A toy robot's wheel is held by a screw deep in its hub. This cap closes the hole and finishes the wheel's outer face.

Datum: the wheel's axis and the rim's flat outer face, z outward.
- The flat reaches 19 mm from the axis. The screw's hole is about 5.5 mm wide at its mouth.
- The rim has two opposite slots, 6.7 to 9.1 mm from the axis and 5 mm wide.
- Beside each slot, ledges reach out to 6.65 mm from the axis. Their undersides lie at z = −4.85.
- It turns with the wheel at 80 rpm and takes knocks from furniture, indoors.
- It goes on last, by hand, without tools.
- 120,000 a year.

The rim offers slots and ledges, so the cap can snap in and needs no screw. I mould it in ABS, which is springy enough for hooks.

The disc is 24.6 mm across and domed to 2.9 mm, with a dimple in the middle over a closed 1.3 mm floor. Two hooks reach through the slots. Their barbs point inward and catch at z = −5, leaving 0.15 mm of play under the ledges.

Each barb must spread by 0.55 mm to pass the slot's inner edge. A relief under the cap frees the hook's root up to z = 1.2, so 6.2 mm of arm bends. At 1.1 mm thick the strain is 1.5 × 1.1 × 0.55/6.2² = 2.4%, fair for a snap that is made once or twice.

An inward barb would normally need a slide in the mould. Instead there is an opening through the cap above each barb, where a blade of the cavity reaches down and forms the catching face. Both hooks then come out of a plain two-part mould.

CAD program (build123d, mm):

```python
"""Hub cap."""

import math
from build123d import *

RIB_DRAFT = 0.6
SHUT = 4  # lean of the faces along which the halves of a mould shut on each other
BARB = 0.65
CAP_R = 12.3
CAP_HOOK = 6.8
CAP_CATCH = -5


def rounded(corners):
    """A flat face through (u, v) or (u, v, radius) corners."""
    face = Face(Wire.make_polygon([c[:2] for c in corners]))
    for u, v, radius in (c for c in corners if len(c) > 2 and c[2]):
        face = face.fillet_2d(radius, [face.vertices().sort_by_distance((u, v, 0))[0]])
    return face


def turned(profile, at=(0, 0, 0), along=(0, 0, 1)):
    """A solid of revolution from (radius, height) corners."""
    return Plane(at, z_dir=along).location * Solid.revolve(Plane.XZ * rounded(profile), 360, Axis.Z)


def slab(u0, u1, v0, v1, z0, z1, draft=0.0, radius=0.0):
    """A block with these sides at z0; a positive draft narrows it toward z1."""
    def frame(z, by):
        corners = [(u0 + by, v0 + by), (u1 - by, v0 + by), (u1 - by, v1 - by), (u0 + by, v1 - by)]
        return Pos(0, 0, z) * rounded([(*c, radius) if radius else c for c in corners]).outer_wire()
    (u0, u1), (v0, v1) = sorted((u0, u1)), sorted((v0, v1))
    if not draft:
        return Solid.extrude(Face(frame(z0, 0)), (0, 0, z1 - z0))
    return Solid.make_loft([frame(z0, 0), frame(z1, math.tan(math.radians(draft)) * abs(z1 - z0))], ruled=True)


def side_prism(corners, plane, start, end):
    """A profile drawn on plane, extruded between two offsets."""
    return Solid.extrude(plane.offset(start) * rounded(corners), plane.z_dir * (end - start))


def cut(*tools):
    add(list(tools), mode=Mode.SUBTRACT)


def hook_opening():
    return slab(5, CAP_HOOK, -2.6, 2.6, CAP_CATCH, 4, -RIB_DRAFT, 0.3)


def hook_relief():
    return slab(CAP_HOOK - 0.7, CAP_HOOK + 2.2, -2.5, 2.5, -1, 1.2, 1)


def cap_hook_sides():
    return slab(0, 12, -2, 2, 1.7, CAP_CATCH - 3.5, SHUT)


catch, tip = CAP_CATCH, CAP_CATCH - 2.5
with BuildPart() as cap:
    add(turned([(0, 0), (CAP_R, 0), (CAP_R - 0.2, 1.2), (8, 2.6, 12), (3.7, 2.9), (3.4, 1.3), (0, 1.3)]))
    with PolarLocations(0, 2):
        cut(hook_relief())
        add(side_prism([(CAP_HOOK - BARB, 1.6), (CAP_HOOK + 1.15, 1.6), (CAP_HOOK + 0.9, tip), (CAP_HOOK + 0.2, tip), (CAP_HOOK - BARB, catch - 0.5)], Plane.XZ, -3, 3) & cap_hook_sides())
        cut(hook_opening())

result = cap.part
```
